- Needed: 20 a year, one in each glove.
- Purpose: keeps the flat side of an air-driven silicone finger from stretching, so that the finger curls toward that side.
- Datum: x = 0 at the finger's root, toward the tip.
- Lies on the core's flat face, 13 mm wide, from x = -2 to 95.6.
- Held by a carbon tow wound over it along the finger. The tow turns back in a hitch at x = -1, and a whipping ties it off at x = 92.8 to 95.6.
- Liquid silicone is cast over it and must grip it.
- Lengthwise pull: up to 35 N at working pressure, 1.5 times that in the proof test.
- Bends to a radius of about 25 mm at each full curl, and must add little stiffness.

This part has to be stiff in tension and limp in bending, which points to a thin woven cloth. I use blackout curtain fabric 0.3 mm thick, with its warp along the finger. The 35 N spreads over 13 mm, or 2.7 N per mm of width. At a 25 mm radius the cloth's faces strain by only 0.15 / 25 = 0.6 %.

It is a plain rectangle, 96.6 x 13 mm, cut by laser. It covers the flat face from side to side, so no bare edge of rubber can stretch beside it. It starts at x = -1, under the hitch, and ends flush with the core at x = 95.6, under the whipping, so the tow grips both ends. It needs no holes or tabs: the winding holds it down until the silicone has cured.

CAD program (FreeCAD, mm):

```python
"""Middle strip."""

import FreeCAD as App
import Part
from FreeCAD import Vector

LENGTH = {"middle": 98}
DIGIT_W = 16
SKIN = 1.5  # on the flanks
CORE_W = DIGIT_W - 2 * SKIN
CAP_T = 2.4
STRIP_T = 0.3
TOW_START = -1  # the tow turns back in a hitch of two close turns, round the strip and the core's solid root wall


def make_strip(length):
    return Part.makeBox(length - CAP_T - TOW_START, CORE_W, STRIP_T, Vector(TOW_START, -CORE_W / 2, 0))


result = make_strip(LENGTH["middle"])
Part.show(result)
```
